In three joints of an underwater arm, a ball bearing at the shaft's end must be kept in its housing, and an angle sensor must stand over the shaft.

- Datum: the housing's face and the shaft's axis.
- The bearing lies in a 55 mm bore, with its outer ring 2 mm below the face. The inner ring, 42 mm across, turns, as does the shaft, which also ends 2 mm below.
- The face has four M4 threads on a 72 mm circle, at 45°, and an O-ring groove from 58 to 63 mm across.
- The sensor has an 8 mm pilot, a shaft that reaches down into the joint's shaft, and two ears for M2.5 screws on an 18 mm circle. Its body is 13 mm across.
- On two joints an oil-filled can, 52 mm inside and 80 mm outside, is sealed on top. On the third there is a recess 80.1 mm across and 5.2 mm deep, with an oil-filled well 30 mm across in its middle for the sensor, and a pocket 8 mm across for the head of each M4 screw.
- The can's oil must reach the bearing.
- 60 a year.

One disc does all three jobs: it clamps the ring, carries the sensor and seals on both faces. It is turned from 6061, then grooved and drilled on the mill, and hard-anodised.

The disc is 80 mm across, and its top stands 5 mm above the housing's face, which suits both the can's flange and the shallow recess. Underneath, a rim 2.15 mm high clamps the bearing's outer ring. It is 54.9 mm outside, to centre in the bore, and 48 mm inside, to clear the turning ring by 3 mm all round. A 10 mm bearing can be up to 0.12 mm narrow, and a rim only 2 mm high would then leave its outer ring loose. So the disc is 4.85 mm thick outside the rim, and stands 0.15 mm off the face over a bearing of full width, and 0.03 mm over the narrowest. To keep some of that 0.03 mm, the rim's height is held to ±0.01 mm, and the housing's designer is asked to hold the depth of the bearing's seat to 12 ±0.01 mm. The disc then stands at most 0.17 mm off the face, and the housing's O-ring, a 2 mm cord in a groove 1.6 mm deep, is still squeezed by 0.23 mm.

The sensor sits in an 8 mm reamed hole, so its shaft is in line with the joint. Its two M2.5 threads go right through. A 3 mm hole, 13 mm off the axis and so outside the sensor's body, lets the oil through.

The top face has a groove for an O-ring of 54 mm inside diameter, under the can's flange. The lower face stays flat where it covers the housing's own ring.

The model, in CadQuery:

```python
"""Bearing retainer."""

import cadquery as cq

RUN = 0.1
LEAD_IN = 0.5
CLEAR = {3: 3.4, 4: 4.5, 5: 5.5, 6: 6.6, 8: 9, 12: 13.5}
SQUEEZED, GROOVE = 0.8, 1.3  # depth and width of an O-ring groove, in cords
POT_D = 13
POT_PCD = 18
POT_PILOT = (8, 1.5)
HOUSING_Z = 39
BALL_D = 55
BALL_W = 10
BALL_Z = 27
RETAINER_D, RETAINER_T, RETAINER_PCD, COVER_SEAL = 80, 5, 72, 58
CLAMP_GAP = 0.15  # from the housing's face to the disc, so that the rim also clamps a bearing 0.12 mm narrow


def face_groove(z, inside, cord=2):
    """The seat of an O-ring in a face that looks up at height z."""
    return (
        cq.Workplane("XY", origin=(0, 0, z))
        .circle(inside / 2 + GROOVE * cord)
        .circle(inside / 2)
        .extrude(-SQUEEZED * cord)
    )


def retainer_blank():
    spigot = BALL_Z + BALL_W - HOUSING_Z
    disc = (
        cq.Workplane("XY", origin=(0, 0, CLAMP_GAP))
        .circle(RETAINER_D / 2)
        .extrude(RETAINER_T - CLAMP_GAP)
        .faces("<Z or >Z")
        .edges()
        .chamfer(0.3)
    )
    rim = (
        cq.Workplane("XY", origin=(0, 0, spigot))
        .circle((BALL_D - RUN) / 2)
        .extrude(CLAMP_GAP - spigot)
        .faces("<Z")
        .edges()
        .chamfer(LEAD_IN)
    )
    recess = cq.Workplane("XY").circle(48 / 2).extrude(spigot)
    return disc.union(rim).cut(recess)


result = (
    retainer_blank()
    .cut(face_groove(RETAINER_T, COVER_SEAL - 4))
    .copyWorkplane(cq.Workplane("XY", origin=(0, 0, RETAINER_T)))
    .polarArray(RETAINER_PCD / 2, 45, 360, 4)
    .hole(CLEAR[4])
    # the threads for a potentiometer's two ears, and its pilot
    .pushPoints([(0, POT_PCD / 2), (0, -POT_PCD / 2)])
    .hole(2.5)
    .pushPoints([(0, 0)])
    .hole(POT_PILOT[0])
    .pushPoints([(-POT_D, 0)])
    .hole(3)  # lets the oil through to the bearing
)
```
